- Sheet of a servo rotor's core, which carries magnets outside and sits on the shaft. Stack length: 90 mm.
- Datum: the shaft's axis.
- Shaft: 38.03 mm, with a keyway 6.06 mm wide whose floor is 17 mm from the axis.
- Magnets: 12 rows of shells with an inner radius of 36.05 mm, glued on. A jig places them.
- End plates: each needs two holes for 7.8 mm studs on a 55 mm circle, 30° from the keyway's line or at 60° steps from there.
- Torque 33 Nm peak, both ways; 2,500 rpm.
- A light rotor speeds up faster.
- The sheet is cut from inside an 80 mm stator bore.
- 1,080,000 a year.

This disc uses steel that the stator's bore would waste, so its material is the same 0.5 mm M400-50A and it is the first piece out of the strip.

It is 72 mm across, which leaves 0.05 mm for glue under the magnets. The rim is plain, because a jig sets the rows and ribs would take room from the magnets.

The bore is 38 mm on a 38.03 mm shaft. That press centres the sheets. Counting only the ring inside the holes, 0.03 mm gives about 29 MPa, which at a friction of 0.1 holds nearly 600 Nm. But a 38.02 mm bore on a 38.0245 mm shaft, the loose end of the tolerances, leaves under 0.005 mm, and a core 10 K warmer than the shaft uses that up, so the torque is not left to the press. A key 6 mm wide and 1.7 mm high is stamped into the bore; 33 Nm at 18 mm is 1.8 kN, or about 10 N a sheet. The keyway has sharp edges and only 0.03 mm of play a side, so 0.3 mm fillets at the key's roots would overlap those edges by 0.15 mm. A round notch of 0.3 mm radius at each root clears them instead, and only the key's tip is rounded. That leaves 0.86 mm of straight flank, which 10 N loads with about 24 MPa. The press stretches the bore by about 0.08%, and by up to 0.23% at the tight end of the tolerances, a 37.95 mm bore on a 38.0355 mm shaft. At the notches it is three times that or more. The steel may yield a little there, and at the tight end round the bore too, but is far from tearing.

Six 8 mm holes on the 55 mm circle take the studs. They also remove 6 × 50 × 90 mm³, about 0.2 kg of steel, and leave 4.5 mm of iron under the rim for the flux.

The model, in build123d:

```python
"""Rotor lamination."""

import math
from build123d import *

LAM_T = 0.5
LAM_R = 0.3
CORE_D = 72
CORE_BORE = 38
CORE_KEY_W = 6
CORE_KEY_H = 1.7
CORE_KEY_ANGLE = 45
CORE_HOLES, CORE_HOLE_D, CORE_HOLE_PCD, CORE_HOLE_ANGLE = 6, 8, 55, 15
ABOVE = (Align.CENTER, Align.CENTER, Align.MIN)


def polar(radius, degrees):
    return radius * math.cos(math.radians(degrees)), radius * math.sin(math.radians(degrees))


def core_bore():
    """The bore with the key that stands in it, at +x."""
    with BuildSketch() as sketch:
        Circle(CORE_BORE / 2)
        with Locations((CORE_BORE / 2, 0)):
            Rectangle(2 * CORE_KEY_H, CORE_KEY_W, mode=Mode.SUBTRACT)
        fillet([v for v in sketch.vertices() if abs(v.X - (CORE_BORE / 2 - CORE_KEY_H)) < 1e-4], LAM_R)
        # notches at the key's roots, clear of the keyway's sharp edges
        root = math.sqrt(CORE_BORE ** 2 - CORE_KEY_W ** 2) / 2
        with Locations((root, CORE_KEY_W / 2), (root, -CORE_KEY_W / 2)):
            Circle(LAM_R)
    return sketch.sketch


CORE_HOLE_SPOTS = [polar(CORE_HOLE_PCD / 2, CORE_HOLE_ANGLE - CORE_KEY_ANGLE + 360 / CORE_HOLES * k) for k in range(CORE_HOLES)]

with BuildPart() as lamination:
    Cylinder(CORE_D / 2, LAM_T, align=ABOVE)
    extrude(core_bore(), LAM_T, dir=(0, 0, 1), mode=Mode.SUBTRACT)
    with Locations(*CORE_HOLE_SPOTS):
        Hole(CORE_HOLE_D / 2)

result = lamination.part
```
